- Holds a brush arm away from the disc that couples it to a cleaning robot; three share each joint.
- Gap between the arm's cover and the disc: 14 mm. A sprocket hub turns in it.
- An M8 bolt passes through each spacer and clamps the joint with about 15 kN.
- Both faces it presses on are aluminium that yields at 193 MPa.
- The bolts stand 52 mm from the hub's axis; the hub is 35 mm across.
- Rain and wash water. 600 a year.

The clamping force must not dent the soft faces. A ring 18 mm across with an 8.5 mm hole, all its edges broken by 0.5 mm, touches over 156 mm² and presses with 15,000 / 156 = 96 MPa. A 13 mm ring, the size of the bolt's head, would press with about 355 MPa and sink in.

At 18 mm the ring still stays 25 mm clear of the turning hub.

Length is the one size that matters to the neighbours: three unequal spacers would tilt the disc. So each is parted off 6061 bar and then faced to 14 mm. Aluminium between aluminium faces also adds no further metal to the wet joint.

CAD program (CadQuery, mm):

```python
"""Disc spacer."""

import cadquery as cq

DISC_SPACER, DISC_SPACER_BORE = (18, 14), 8.5
edge = 0.5

diameter, length = DISC_SPACER

result = (
    cq.Workplane("XY")
    .circle(diameter / 2)
    .circle(DISC_SPACER_BORE / 2)
    .extrude(length)
    .faces("<Z or >Z")
    .edges()
    .chamfer(edge)
)
```
